Fifty a year are needed of a support that runs inside the top edge of a robot's aluminium hull wall, one on each side, and gives threads to what is fixed from above. Distances run from the middle axle, forward negative, and all threads lie 10 mm in from the wall: M5 at -232 and -30 mm for a 3 mm cover, M6 at -95 and -55 mm for a guard rail that runs 173 mm outboard of its threads and may be knocked with 740 N, and M6 at 22 and 308 mm for rubber mounts, 18 mm in diameter with 10 mm studs, each loaded with about 40 N when shaken. The flat deck starts at -256 mm, a bracket stands at 363 mm, and a gearbox lies 15 mm under the support's top face.

Six threads in one line, 10 mm clear of the wall, call for a bar. I saw it from 20 × 10 mm flat 6061, drill and tap it, and weld it to the wall; no other shaping is needed.

The 10 mm thickness takes the whole stud of a rubber mount and gives the M6 screws ten turns of thread. It also leaves 5 mm above the gearbox. With a width of 20 mm, the threads lie on the bar's middle line, and a mount's 9 mm radius stays 1 mm off the wall.

If one pair of rail bolts takes the full 740 N, struck lengthwise on the rail's side, each carries 370 N along the bar. The lever of 173 mm adds 128 N m, which over the bolts' 40 mm spacing is 3200 N across the bar, so each thread takes 3.2 kN sideways. An M6 bolt of class 8.8 shears at about 9.6 kN, and on 6 × 10 mm of aluminium the load is 54 MPa, about half the yield of 6061 softened by welding. The bar runs from -250 to 340 mm, past the outer threads by 18 and 32 mm, and stops short of the deck's slope and the bracket. It is symmetrical across its width, so the same bar fits both sides.

CAD program (FreeCAD, mm):

```python
"""Ledge."""

import FreeCAD as App
import Part
from FreeCAD import Vector

LEDGE_W, LEDGE_H, LEDGE_Y0, LEDGE_Y1 = 20, 10, -250, 340
BONNET_SCREW_YS = (-232, -30)
FRONT_RAIL_Y = -75
TAB_PITCH = 40
DECK_BOLT_YS = [FRONT_RAIL_Y + s * TAB_PITCH / 2 for s in (-1, 1)]
MOUNT_YS = (22, 308)

LEDGE_TAPS = [(y, 5) for y in BONNET_SCREW_YS] + [(y, 6) for y in (*DECK_BOLT_YS, *MOUNT_YS)]

ledge = Part.makeBox(LEDGE_W, LEDGE_Y1 - LEDGE_Y0, LEDGE_H, Vector(-LEDGE_W / 2, LEDGE_Y0, 0))
for y, thread in LEDGE_TAPS:
    ledge = ledge.cut(Part.makeCylinder(thread / 2, LEDGE_H + 2, Vector(0, y, -1)))

result = ledge
Part.show(result)
```
